- Drives a hydraulic pump by belt from a petrol engine's crankshaft.
- Speeds: engine 3,600 rpm, pump 2,880 rpm. The pump's pulley has a 125 mm pitch diameter.
- Belt: banded, two XPZ ribs, in ISO 4183 grooves.
- Datum: the crankshaft's shoulder, 45 mm across. From there the shaft is 36.5 mm in diameter and 113 mm long, with a 9.5 mm key.
- A clutch goes on next. Its bore is 91 mm deep and closed by an end screw, which must clamp everything against the shoulder.
- The clutch's own pulley, 167 mm across, starts 1 mm beyond its seat.
- A fixed plate lies 7 mm behind the shoulder.
- Power: up to 12 kW.
- Needed: 300 a year.

The speeds settle the pitch diameter: 125 x 2,880 / 3,600 = 100 mm. The rim is 104 mm across, with two 38 degree grooves 12 mm apart.

Length is the tight dimension. The end screw only clamps if hub and clutch together are longer than the shaft: 24 + 91 = 115 mm against 113, so the hub is 24 mm. Two grooves need a 26 mm rim, and the clutch's pulley blocks the front. So the rim reaches 2 mm back over the shoulder. A 52 mm recess clears the shoulder by 3.5 mm all round, and 5 mm remain to the fixed plate.

Cast iron wears well under a belt and turns easily, and the rim runs at only 20 m/s. The body stays solid, since there is no room worth hollowing. The keyway is broached through. 12 kW is 32 N m, a force of 1.7 kN on the key.

The part in OpenSCAD (millimetres):

```openscad
// Pump drive pulley.

$fn = 180;

PUMP_DRIVE_PD = 100;

// XPZ in SPZ grooves
PUMP_RIBS = 2;
PUMP_WIDTH = 8.5;
PUMP_ABOVE = 2;
PUMP_BELOW = 9;
PUMP_SPACING = 12;
PUMP_EDGE = 7;

GROOVE_ANGLE = 38;
PUMP_RIM = PUMP_SPACING * (PUMP_RIBS - 1) + 2 * PUMP_EDGE;
PUMP_DRIVE_HUB = 24;
// the pump belt's rims reach back over the shoulders of their shafts
PUMP_RIM_LIP = 2;
PUMP_RECESS_R = 26;

pitch_d = PUMP_DRIVE_PD;
hub = PUMP_DRIVE_HUB;
bore = 36.5;
key = 9.5;
key_depth = 4.2;
bore_chamfer = 1;
rim_chamfer = 0.5;
eps = 0.01;

r = pitch_d / 2 + PUMP_ABOVE;

// The grooves in a pulley's rim, to ISO 4183, from below upward as [radius, height].
function grooves(pitch_d, middle) =
    let (slope = tan(GROOVE_ANGLE / 2),
         top = PUMP_WIDTH / 2 + PUMP_ABOVE * slope,
         bottom = PUMP_WIDTH / 2 - PUMP_BELOW * slope,
         root = pitch_d / 2 - PUMP_BELOW,
         rim = pitch_d / 2 + PUMP_ABOVE)
    [for (k = [0 : PUMP_RIBS - 1])
        let (z = middle + PUMP_SPACING * (k - (PUMP_RIBS - 1) / 2))
        each [[rim, z - top], [root, z - bottom], [root, z + bottom], [rim, z + top]]];

module pulley_profile() {
    polygon([
        [bore / 2, bore_chamfer],
        [bore / 2 + bore_chamfer, 0],
        [PUMP_RECESS_R, 0],
        [PUMP_RECESS_R, -PUMP_RIM_LIP + rim_chamfer],
        [PUMP_RECESS_R + rim_chamfer, -PUMP_RIM_LIP],
        [r - rim_chamfer, -PUMP_RIM_LIP],
        [r, -PUMP_RIM_LIP + rim_chamfer],
        each grooves(pitch_d, PUMP_RIM / 2 - PUMP_RIM_LIP),
        [r, hub - rim_chamfer],
        [r - rim_chamfer, hub],
        [bore / 2 + bore_chamfer, hub],
        [bore / 2, hub - bore_chamfer]
    ]);
}

// A hub's keyway on +x, depth beyond the bore.
module keyway(bore, width, depth, length) {
    translate([0, -width / 2, -eps])
        cube([bore / 2 + depth, width, length + 2 * eps]);
}

difference() {
    rotate_extrude() pulley_profile();
    keyway(bore, key, key_depth, hub);
}
```
